- First gear of a servo's train, fixed on the motor shaft; it must drive the next wheel at 1 : 6.25.
- Datum: the shaft's shoulder, z away from the motor.
- Shaft: 1.5 mm, stepped to a 1 mm end that is 1.8 mm long and knurled up to 1.05 mm.
- Mating wheel: 50 teeth, module 0.3, 20 degrees, profile shift -0.8, teeth thinned by 0.05 mm at the pitch circle for the pair's backlash, outside 15.12 mm; axis 8.65 mm away; its teeth span z 0.55 to 1.35.
- Room: a round cavity narrowing from 5 to 4.1 mm across at z = 1.8.
- Torque 18.4 mN m at stall; 20,200 rpm idle; greased.
- 60,000 a year.

The ratio and the 50-tooth wheel give 8 teeth of module 0.3. With so few, an unshifted hob would undercut the roots, so the profile shift is +0.65. That also suits the 8.65 mm centres. The outside is 3.3 mm, inside the cavity.

The root circle is 2.04 mm. On the 1 mm shaft end that leaves a rim of about 0.5 mm, enough to stand the press on the knurl. The tooth load is small: 18.4 / 1.13 = 16 N.

A glass-hard pinion could crack on the knurl, so I take 42CrMo4, turned and hobbed from bar, then hardened and tempered to 40 HRC. The bore is 1 mm, with a 0.15 mm chamfer where the shaft enters. The length of 1.8 mm uses the whole knurl and leaves at least 0.45 mm of tooth beyond the wheel on both sides.

The model, in build123d:

```python
"""Motor pinion."""

from math import acos, cos, pi, radians, sin, tan
from typing import NamedTuple
from build123d import *

class Teeth(NamedTuple):
    """Involute teeth; tip is the outside diameter."""

    count: int
    module: float
    shift: float
    tip: float
    backlash: float = 0

    @property
    def root(self):
        return self.module * (self.count - 2.5 + 2 * self.shift)


PRESSURE_ANGLE = 20
MOTOR_PINION = Teeth(8, 0.3, 0.65, 3.3)
STUB_LEAD = 0.15
MOTOR_END_D = 1
MOTOR_PINION_L = 1.8
STANDING = (Align.CENTER, Align.CENTER, Align.MIN)


def flank(teeth, tip):
    """Radius and half angle of a tooth, from the foot of its involute to the tip diameter."""
    pitch, pressure = teeth.module * teeth.count / 2, radians(PRESSURE_ANGLE)
    base = pitch * cos(pressure)
    half = (teeth.module * (pi / 2 + 2 * teeth.shift * tan(pressure)) - teeth.backlash) / (2 * pitch)
    foot = max(base, teeth.root / 2)
    radii = [foot + (tip / 2 - foot) * (k / 5) ** 1.5 for k in range(6)]
    return [(r, half + tan(pressure) - pressure - tan(acos(base / r)) + acos(base / r)) for r in radii]


def gear_outline(teeth, tip=None):
    """A toothed face with one tooth on +x."""
    side, root, step = flank(teeth, tip or teeth.tip), teeth.root / 2, 2 * pi / teeth.count
    foot, top = side[0], side[-1]
    with BuildSketch() as outline:
        with BuildLine():
            for k in range(teeth.count):
                def at(r, a):
                    return r * cos(k * step + a), r * sin(k * step + a)

                for way in (-1, 1):
                    Spline([at(r, way * a) for r, a in side])
                    if foot[0] > root:
                        Line(at(root, way * foot[1]), at(foot[0], way * foot[1]))
                ThreePointArc(at(top[0], -top[1]), at(top[0], 0), at(*top))
                ThreePointArc(at(root, foot[1]), at(root, step / 2), at(root, step - foot[1]))
        make_face()
    return outline.sketch


with BuildPart() as part:
    extrude(gear_outline(MOTOR_PINION), MOTOR_PINION_L)
    Hole(MOTOR_END_D / 2)
    Cone(MOTOR_END_D / 2 + STUB_LEAD, MOTOR_END_D / 2, STUB_LEAD, align=STANDING, mode=Mode.SUBTRACT)

result = part.part
```
